A thin sampling probe, 3.0 mm across, hangs from the sampler's arm and would whip about if nothing steadied it. I need the piece that guides it down to just above the tubes.

Height is measured from the top of the holder's sleeve. The sleeve is a slit spring, 28 long, with a bore of 7.91. It must accept the part by hand from above, and let it slide up if it hits something. A separate collar, 7.94 bore and 2 high, is welded round the part's upper end and rests on the sleeve. The probe drops in from above, and its O-ring sits on the part's top. Tube tops come up to 139 below the datum when the arm is down. Dilute acid runs down the probe. 800 a year.

Acid wets this part all the time and it has to be welded to a collar, so polypropylene fits both needs. It starts as tube and is only faced, tapered and slit, which needs no mould for a long, thin bore.

It is 133.5 long. With 2 mm in the collar, its tip hangs 131.5 below the sleeve's top and stays 7.5 above the tallest tube. The outside is 8.0 in a 7.91 sleeve, so the slit sleeve springs on it by 0.09. It goes in by hand and can still slide up when it meets something.

The bore is 3.3, which gives the 3 mm probe 0.3 of play: it drops in freely and still hangs near the axis. The top is flat for the probe's O-ring.

Over the last 10 mm the outside tapers to 5.4, leaving a wall of about 1 mm. A slit, 1 wide and 9 long, crosses the tip.

CAD program (build123d, mm):

```python
"""Probe guide. Its top is z = 0. The 3 mm probe, an accessory, slides through the bore with 0.3 of play, and its O-ring rests on the top."""

from build123d import *

GUIDE_D = 8
GUIDE_BORE = 3.3
GUIDE_L = 133.5
GUIDE_TIP_D = 5.4
GUIDE_TAPER = 10
GUIDE_SLIT = 1
CUT = Mode.SUBTRACT


def block(x0, x1, y0, y1, z0, z1, mode=Mode.ADD):
    with Locations(((x0 + x1) / 2, (y0 + y1) / 2, (z0 + z1) / 2)):
        Box(abs(x1 - x0), abs(y1 - y0), abs(z1 - z0), mode=mode)


def turned(outline, mode=Mode.ADD):
    """A body of revolution about z, from its (radius, z) outline."""
    with BuildSketch(Plane.XZ) as section:
        Polygon(*outline, align=None)
    revolve(section.sketch, Axis.Z, mode=mode)


r = GUIDE_D / 2
with BuildPart() as guide:
    turned([(GUIDE_BORE / 2, 0), (r - 0.3, 0), (r, -0.3), (r, GUIDE_TAPER - GUIDE_L), (GUIDE_TIP_D / 2, -GUIDE_L), (GUIDE_BORE / 2, -GUIDE_L)])
    block(-GUIDE_SLIT / 2, GUIDE_SLIT / 2, -r, r, -GUIDE_L, GUIDE_TAPER - 1 - GUIDE_L, CUT)

result = guide.part
```
